- Job: hold the upper end of a drive wheel's suspension spring in a 70 kg floor robot.
- Datum: the spring's vertical axis, at the top of a 3.04 mm steel base plate.
- Spring: 32 mm outside. Its upper seat lies 97 mm above the plate.
- A rubber bump stop, 20 mm across with an 18 mm long M6 stud, hangs inside the spring from that seat.
- Wheel arm: fills 20 mm to either side of the axis, under the spring, and swings up 12 mm.
- The base plate ends 10 mm outboard of the axis. Inboard it is free for 60 mm.
- Load: 180 N upward at rest; 690 N if the whole robot lands on one wheel.
- Indoors, with some splashed water.
- 6,000 a year. The plant has no metal welders and no sheet over 3.04 mm.

The plate stops just outboard of the spring's axis and the arm covers what is left there, so the tower can only stand inboard and reach over. That makes a Z of one folded strip, 70 mm wide, with no weld: foot, web and top.

I laser cut and bend it from 3.04 mm S355, then zinc plate it. The web's near face is 26 mm from the axis, which clears the arm by 6 mm and the spring by 10 mm. The underside of the top is at 97 mm, and a tapped M6 hole there takes the bump stop.

Two M5 screws hold the foot, 39 mm from the axis and 50 mm apart. The foot is weakest along their line: 690 × 39 / (59 × 3.04² / 6) = 296 MPa, against a yield of 355. That is enough for a rare knock, and the reason for the thickest sheet and the full width.

The part in CadQuery (millimetres):

```python
"""Spring tower."""

import cadquery as cq

THICK = 3.04
BASE_Z = 100
ARM_TOP = 148
SPRING_L = 52
TOWER_IN, TOWER_FOOT, TOWER_W = 29, 29, 70

BASE_TOP = BASE_Z + THICK
TOWER_H = ARM_TOP + SPRING_L - BASE_TOP
height = TOWER_H
w = TOWER_W

foot = -TOWER_IN - TOWER_FOOT
front = -TOWER_IN + THICK
top = height + THICK

part = (
    cq.Workplane("XZ")
    .polyline([
        (foot, 0), (front, 0), (front, height), (19, height),
        (19, top), (-TOWER_IN, top), (-TOWER_IN, THICK), (foot, THICK),
    ])
    .close()
    .extrude(w / 2, both=True)
)

# Bends: the outer radius is twice the inner one
for x, z, r in [
    (front, 0, 2 * THICK),
    (-TOWER_IN, THICK, THICK),
    (-TOWER_IN, top, 2 * THICK),
    (front, height, THICK),
]:
    part = part.edges("|Y").edges(cq.selectors.NearestToPointSelector((x, 0, z))).fillet(r)

# Rounded corners of the foot and the arm
part = part.edges("|Z and <X").fillet(5)
part = part.edges("|Z and >X").fillet(min(20, w / 2 - 2))

result = (
    part.faces(">Z")
    .workplane(origin=(0, 0, top))
    .pushPoints([(-TOWER_IN - 10, -(w - 20) / 2), (-TOWER_IN - 10, (w - 20) / 2)])
    .hole(5.5)
    .pushPoints([(0, 0)])
    .hole(6)  # tapped for the buffer
)
```
